- Larger half of a compound gear in a steering servo. It receives torque from a small pinion and hands it to a coaxial one.
- Datum: its own axis. Height 0 is the top of the output wheel below.
- Driving pinion: 11 teeth, module 0.3, 25 degrees, shift +0.5, at 9.3 centres, teeth from 0 to 3.4. The ratio is 51:11.
- Coaxial pinion: 13 teeth, module 0.4, 25 degrees, shift +0.6, shortened to 5.8 across from 0.3 to 3.4. It enters from below, and its top end must stand proud, as it takes the thrust.
- A shaft 6.5 across turns 11.2 away. The roof is at 3.8.
- Stall puts 1.23 N m through it, in shocks; it turns at up to 245 rpm in grease.
- Quantity: 3,000 a year.

At stall the rim carries 1.23 / 0.00765 = 161 N on small teeth, so the wheel is 420 stainless, hardened to 54 HRC.

Fifty-one teeth at module 0.3, shifted 0.5 inward to suit the pinion, come to 15.6 across. That passes the neighbouring shaft with 0.15 to spare. The face is 3: it starts 0.3 above the output wheel and ends 0.1 below the coaxial pinion's end, so the pinion takes the thrust and the wheel never rubs.

A plain press fit would have to carry 1.23 N m by friction. The hole is toothed instead, to the pinion's own form. It is 0.01 tight on the tips, fits line to line on the flanks, and is opened to 5 across to clear the roots. The flanks drive and the press only holds. A countersink 5.9 across starts the pinion.

The blank is turned, the hole broached and the rim hobbed, all before hardening. Being a plain disc, it lets the hob run clear on both sides.

The part in CadQuery (millimetres):

```python
"""Third wheel. Its lower face is at z = 0, which is height 0.3 in the brief."""

import math
import cadquery as cq

STAGES = [(0.3, 7, 46, 0.6), (0.3, 13, 49, 0.7), (0.3, 11, 51, 0.5), (0.4, 13, 43, 0.6)]
PINION_ADDENDA, WHEEL_ADDENDA = (0.8, 0.9, 0.85, 0.85), (1.02, 1, 1, 0.95)  # modules
PRESSURE_ANGLES, BACKLASHES = (20, 20, 25, 25), (0.015, 0.015, 0.015, 0.01)  # degrees; mm a gear


def gear(stage, teeth, shift, addendum):
    """The sizes that a hob is set to, with the tip and root diameters."""
    module = STAGES[stage][0]
    return {"module": module, "teeth": teeth, "shift": shift, "pressure_angle": PRESSURE_ANGLES[stage], "backlash": BACKLASHES[stage],
            "tip": module * (teeth + 2 * (addendum + shift)), "root": module * (teeth + 2 * (shift - 1.25))}


THIRD_PINION = gear(3, STAGES[3][1], STAGES[3][3], PINION_ADDENDA[3])
THIRD_WHEEL = gear(2, STAGES[2][2], -STAGES[2][3], WHEEL_ADDENDA[2])
LIGHT_PRESS = 0.01
BREAK = 0.1
THIRD_FACE, THIRD_STUB_D, THIRD_PILOT_D = 3, 5.8, 5


def polar(r, angle):
    return r * math.cos(angle), r * math.sin(angle)


def countersink(d):
    """A 90 degree cone, d across in the face at z = 0, pointing up."""
    return cq.Workplane(obj=cq.Solid.makeCone(d / 2, 0, d / 2))


def tooth_flank(g, tip):
    """Radius and half angle of an involute tooth, from where the hob's fillet ends to the diameter tip."""
    m, z, alpha = g["module"], g["teeth"], math.radians(g["pressure_angle"])
    base = m * z / 2 * math.cos(alpha)
    half = (m * (math.pi / 2 + 2 * g["shift"] * math.tan(alpha)) - g["backlash"]) / (m * z) + math.tan(alpha) - alpha
    start = math.hypot(base, m * z / 2 * math.sin(alpha) - m * (1 - g["shift"]) / math.sin(alpha))
    radii = [start + (tip / 2 - start) * f for f in (0, 0.4, 1)]
    return [(r, half - math.tan(math.acos(base / r)) + math.acos(base / r)) for r in radii]


def teeth_outline(g, tip=None):
    """All teeth of a gear, the first along x; a smaller tip shortens them."""
    tip, pitch = tip or g["tip"], 2 * math.pi / g["teeth"]
    (foot_r, foot), (middle_r, middle), (_, top) = tooth_flank(g, tip)
    outline = cq.Workplane("XY").moveTo(*polar(foot_r, -foot))
    for k in range(g["teeth"]):
        at = k * pitch
        outline = (
            outline
            .threePointArc(polar(middle_r, at - middle), polar(tip / 2, at - top))
            .threePointArc(polar(tip / 2, at), polar(tip / 2, at + top))
            .threePointArc(polar(middle_r, at + middle), polar(foot_r, at + foot))
            .threePointArc(polar(g["root"] / 2, at + pitch / 2), polar(foot_r, at + pitch - foot))
        )
    return outline.close()


def stub_hole(g, stub_d, pilot_d, depth):
    """The toothed hole of a wheel: tight on the stub's tips, line to line on its flanks, clear of its roots."""
    pilot = cq.Workplane("XY").circle(pilot_d / 2).extrude(depth)
    return teeth_outline(g, stub_d - LIGHT_PRESS).extrude(depth).union(pilot)


g = THIRD_WHEEL
face = THIRD_FACE
small = THIRD_PINION
stub_d = THIRD_STUB_D
pilot_d = THIRD_PILOT_D

wheel = (
    teeth_outline(g)
    .extrude(face)
    .cut(stub_hole(small, stub_d, pilot_d, face))
    .cut(countersink(stub_d + BREAK))
)

result = wheel
```
